The wire tip of a laser welding head wears and has to be changed at the bench with a spanner. This nut holds it on the end of the wire tube.

Take the tube's front face as datum, forward positive. The tube has a male M8 × 1 thread with a 0.7 mm chamfer. The tip's flange, 6.6 mm in diameter, lies on that face from 0 to 3. Ahead of it the tip's shank is 4.2 mm in diameter as far as 10.5, then narrows to 3.4 mm and runs on to 17.5. Behind the tube's face at least 4.5 mm of thread should be engaged, and no more than 5.6 mm is free for the nut, because a guide nut stands behind it when the tube is set fully back.

It works close to the weld, in heat and spatter. The yearly quantity is 1,500.

The nut has to trap the flange against the tube and still let the tip come out through its back. The M8 × 1 thread has a 7 mm core, which the 6.6 mm flange passes. It then seats on a shoulder with a 4.3 mm hole for the shank.

The nut is 12 mm long and takes in 5.5 mm of the tube. The thread is cut 1.5 mm deeper than the tube reaches, so the flange is clamped before the thread runs out. Ahead of it a 7 mm relief gives the tap room.

It is turned from 10 mm hexagon bar in brass C360 and nickel-plated. The flats take the spanner and leave 1 mm of wall over the thread. The front 4 mm tapers to 7.3 mm.

CAD program (CadQuery, mm):

```python
"""Tip nut. Its front end is on x = 0 and x runs backward, so the tube's front face lies at x = 6.5.

WIRE_TUBE_X and TIP_NUT_X also run backward, but are counted from a point 36.5 behind the tube's front face.
"""

from math import sqrt
import cadquery as cq

WIRE_TUBE_X = -36.5
TIP_FLANGE = 3
TIP_NUT_X = -43
TIP_NUT_L = 12
TIP_NUT_AF = 10

TIP_SEAT = WIRE_TUBE_X - TIP_FLANGE - TIP_NUT_X
# (x, diameter), from front to back
outside = [(0, 7.3), (4, 9.8), (4.6, 11.6), (TIP_NUT_L - 0.5, 11.6), (TIP_NUT_L, 9.8)]
inside = [(0, 4.3), (TIP_SEAT, 4.3), (TIP_SEAT, 7), (TIP_SEAT + 1.5, 7), (TIP_SEAT + 1.5, 8), (TIP_NUT_L, 8)]

hexagon = cq.Workplane("YZ").polygon(6, 2 * TIP_NUT_AF / sqrt(3)).extrude(TIP_NUT_L)

result = (
    cq.Workplane("XY")
    .polyline([(x, d / 2) for x, d in outside + inside[::-1]])
    .close()
    .revolve(360, (0, 0, 0), (1, 0, 0))
    .intersect(hexagon)
)
```
